- Draws back five spring plungers in turn and lets each go suddenly, to fire a toy's darts.
- Datum: cam axis, top face of a 2 mm plate with a 6.75 mm hole.
- Plungers: on a 9 mm radius, 72° apart. Each has a round flange, 9 mm across, whose underside rests 1.9 mm above the plate.
- Stroke: up to 11.7 mm above the plate, then a free fall.
- Spring force on each: 1.5 N at rest, 4.4 N drawn.
- Driven one way, clockwise seen from above, at about 62 rpm by a 4 mm hexagon shaft that comes from above and ends 1.4 mm below the plate's top. Torque available: 115 mN m.
- The cam turns in a 12.4 mm round space.
- The drive must be able to stop with a plunger fully drawn.
- 100,000 a year, lightly greased.

A single helical ramp serves all five plungers. It is a ring of 5.9 mm radius and 1.6 mm thick, so it reaches 1.4 mm under each flange. It climbs 10 mm between 66° and 325°, or 2.2 mm per radian. Even five fully drawn plungers would ask for 22 N x 2.2 mm = 48 mN m plus about 26 for friction, within the 115.

From 325° to 360° the top is flat, so the drive can stop there with a plunger drawn. Then the ring ends in a sheer drop. A flange spans 52° at the ring's edge and the gap is 66°, so it falls clear.

Moulded acetal slides well under the flanges. A 6.6 mm journal runs in the plate, so the shaft only turns the cam. The hexagon hole is closed at the bottom, which keeps the shaft from dropping through.

CAD program (FreeCAD, mm):

```python
"""Firing cam. Its journal runs in the plate, whose top is z = 0; the hexagon shaft only turns it."""

import math
import FreeCAD as App
import Part
from FreeCAD import Vector

WALL = 2.0
BREECH_Z = -64.4
STROKE = 10
CAM_R = 5.9
CAM_BASE = 1.7
RAMP_FROM = 66
RAMP_TO = 325
SHAFT_AF = 4
SHAFT_BORE = 4.8
SHAFT_HUB_D = 6.6


def polar(r, degrees):
    return r * math.cos(math.radians(degrees)), r * math.sin(math.radians(degrees))


def hexagon(flats):
    return [polar(flats / math.sqrt(3), 60 * k) for k in range(6)]


def turned(profile, arc=(37, 397)):
    """A profile (radius, height) revolved about the z axis."""
    points = [Vector(r, 0, z) for r, z in profile]
    face = Part.Face(Part.makePolygon(points + points[:1]))
    solid = face.revolve(Vector(0, 0, 0), Vector(0, 0, 1), arc[1] - arc[0])
    return solid.rotated(Vector(0, 0, 0), Vector(0, 0, 1), arc[0])


def lead_in(d, mouth, way, deep=0.5):
    """A chamfer at the mouth of a hole that runs that way."""
    return turned([(0, mouth - way), (d / 2 + deep, mouth - way), (d / 2 + deep, mouth), (d / 2 - 0.3, mouth + way * (deep + 0.3)), (0, mouth + way * (deep + 0.3))])


CAM_SHAFT_Z = BREECH_Z - 1.4
CAM_FOOT = -WALL - 0.6


def shaft_hole(start, end):
    points = [Vector(x, y, start) for x, y in hexagon(SHAFT_AF + 0.08)]
    return Part.Face(Part.makePolygon(points + points[:1])).extrude(Vector(0, 0, end - start))


inner, span, journal_r = CAM_R - 1.6, RAMP_TO - RAMP_FROM, SHAFT_HUB_D / 2
rails = [Part.makeHelix(STROKE * 360 / span, STROKE, r).Edges[0].Curve for r in (inner - 0.5, CAM_R + 0.5)]
above_ramp = rails[0].makeRuledSurface(rails[1]).toShape().extrude(Vector(0, 0, STROKE + 1))
above_ramp.translate(Vector(0, 0, CAM_BASE))
above_ramp.rotate(Vector(0, 0, 0), Vector(0, 0, 1), RAMP_FROM)

cam = turned([(inner, 1), (CAM_R, 1), (CAM_R - 0.12, CAM_BASE + STROKE), (inner + 0.12, CAM_BASE + STROKE)], arc=(RAMP_FROM + 2, 360))
cam = cam.cut(above_ramp)
cam = cam.fuse(turned([(0, CAM_FOOT), (journal_r - 0.4, CAM_FOOT), (journal_r, CAM_FOOT + 0.4), (journal_r, 0.1), (CAM_R + 0.02, 0.1), (CAM_R + 0.02, CAM_BASE), (3.3, CAM_BASE), (3.25, 5), (0, 5)])).removeSplitter()
cam = cam.cut(shaft_hole(CAM_SHAFT_Z - BREECH_Z, 7))
cam = cam.cut(lead_in(SHAFT_BORE, 5, -1, 0.3))

result = cam
Part.show(result)
```
